A 1.9 kg battery pack stands in a cradle in a pool robot's hull. The cradle holds it sideways but not upward, and the robot climbs walls, gets turned over and is dropped. Something has to hold the pack down when the lid closes.

- Top of the pack: 73 x 137 mm, its short edges rounded by 8 mm.
- Gap from pack to lid: 7 mm. Both faces are flat here.
- Leads cross the gap parallel to the pack's short side. The nearest ones start 54 mm from the pack's centre on one side and 56 mm on the other.
- The part must take up the tolerances of pack, hull and lid, and must not load the lid hard.
- Dry air, 0 to 45 °C; 1,500 a year.

The gap varies with three parts' tolerances, so the pad has to be soft: foam sheet, cut on a steel-rule die. It is 10 mm thick and the lid squeezes it to 7 mm. That 3 mm of squeeze covers the tolerances and keeps the pack pressed down.

In a 5 g knock the pack pushes with 1.9 x 9.81 x 5 = 93 N. Over 61 x 100 mm that is 15 kPa. Upholstery foam would be crushed by it, so the sheet is soft closed-cell EPDM sponge, which takes 14 to 35 kPa to squeeze by a quarter. Squeezed by 3 mm, it loads the lid with roughly 100 to 260 N, which the lid's twenty M4 screws carry easily.

The length of 100 mm keeps the pad on the flat part of the pack, and leaves 4 mm to the leads on one side and 6 mm on the other. A pad of 107 mm would still lie on the flat part, but end only 0.5 mm from the nearest lead. Foam that is die-cut, placed by eye and squeezed can't keep that gap, and would press on the lead. The width of 61 mm leaves 6 mm to each long edge, so it can be placed by eye. Corners of 6 mm radius keep it from lifting at the points.

CAD program (FreeCAD, mm):

```python
"""Battery pad."""

import FreeCAD as App
import Part
from FreeCAD import Vector

PACK_X = 36.5
PACK_Y = 68.5

PAD_W, PAD_L, PAD_T = 2 * PACK_X - 12, 2 * PACK_Y - 37, 10  # its ends stay 4 clear of the leads; the lid squeezes it to 7

pad = Part.makeBox(PAD_W, PAD_L, PAD_T, Vector(-PAD_W / 2, -PAD_L / 2, 0))
corners = [e for e in pad.Edges if e.BoundBox.ZLength > PAD_T / 2]
pad = pad.makeFillet(6, corners)

result = pad
Part.show(result)
```
